The rear head closes one end of a balancing cylinder on a robot arm and lets it swing up to about 17° each way on a fixed pin. Measured from the pin's axis, the cylinder tube ends 40 mm away, with a spigot of 72 mm diameter that needs 14 mm of guidance. Four M12 tie rods on a 66 mm square clamp the tube, and the cylinder pulls on the pin with up to 49 kN. The pin is 55 mm thick and runs in two bushes of 60 mm outside diameter and 40 mm length; thrust washers leave 90.3 mm between them for the head. This end of the cylinder holds no oil, only air that must come and go as the piston moves. We build 200 cylinders a year.

Bright square bar of 90 mm already has the width that the thrust washers ask for, with 0.3 mm of play, so only the ends are sawn and no side needs milling. C45 is enough: beside the pivot bore two walls of 15 × 90 mm carry 49 kN at 18 MPa.

The 60 mm bore goes straight through and takes a bush from each side; their pressure on the pin is 49,000 / (55 × 80) = 11 MPa.

The face for the tube lies 54 mm from the pivot, with a socket 14 mm deep, which leaves 10 mm of steel over the bore. The tie rods' threads are 26 mm deep, about two diameters, and their drilled ends stay some 7 mm clear of the bore.

Two 4 mm holes meet inside the head and lead the air from the socket's floor out through one side.

The model, in CadQuery:

```python
"""Rear head."""

import cadquery as cq

LEAD = 1
PITCH = 1.75  # M12
PIVOT_PIN = 55
CYLINDER_END = 72
CYLINDER_AT = 40
HEAD = 90
HEAD_SOCKET = 14
TIE_RODS = 66
PIVOT_BUSH = (PIVOT_PIN, 60, 40)
BAR_CORNER = 2  # of bright square bar
HEAD_FACE = cq.Workplane("XY", origin=(0, 0, CYLINDER_AT + HEAD_SOCKET))

head = (
    cq.Workplane("XY", origin=(0, 0, -HEAD / 2))
    .rect(HEAD, HEAD)
    .extrude(HEAD / 2 + CYLINDER_AT + HEAD_SOCKET)
    .edges("|Z")
    .fillet(BAR_CORNER)
)

# tube socket
head = head.copyWorkplane(HEAD_FACE).circle(CYLINDER_END / 2).cutBlind(-HEAD_SOCKET)
head = head.faces(">Z").edges("%CIRCLE").edges(cq.selectors.RadiusNthSelector(-1)).chamfer(LEAD)

# pivot bore
head = (
    head.copyWorkplane(cq.Workplane("YZ", origin=(HEAD / 2, 0, 0)))
    .circle(PIVOT_BUSH[1] / 2)
    .cutBlind(-HEAD - 0.5)
)
head = head.faces(">X").edges("%CIRCLE").chamfer(LEAD)

# tie rods: the drill goes deeper
for d, deep in ((12 - PITCH, 26 + 2 * PITCH), (12, 26)):
    head = (
        head.copyWorkplane(HEAD_FACE)
        .rect(TIE_RODS, TIE_RODS, forConstruction=True)
        .vertices()
        .circle(d / 2)
        .cutBlind(-deep)
    )

# vent
head = (
    head.copyWorkplane(cq.Workplane("XY", origin=(0, -27, CYLINDER_AT)))
    .circle(4 / 2)
    .cutBlind(-7)
)

# vent outlet
head = (
    head.copyWorkplane(cq.Workplane("XZ", origin=(0, -HEAD / 2, CYLINDER_AT - 6)))
    .circle(4 / 2)
    .cutBlind(-19)
)

result = head
```
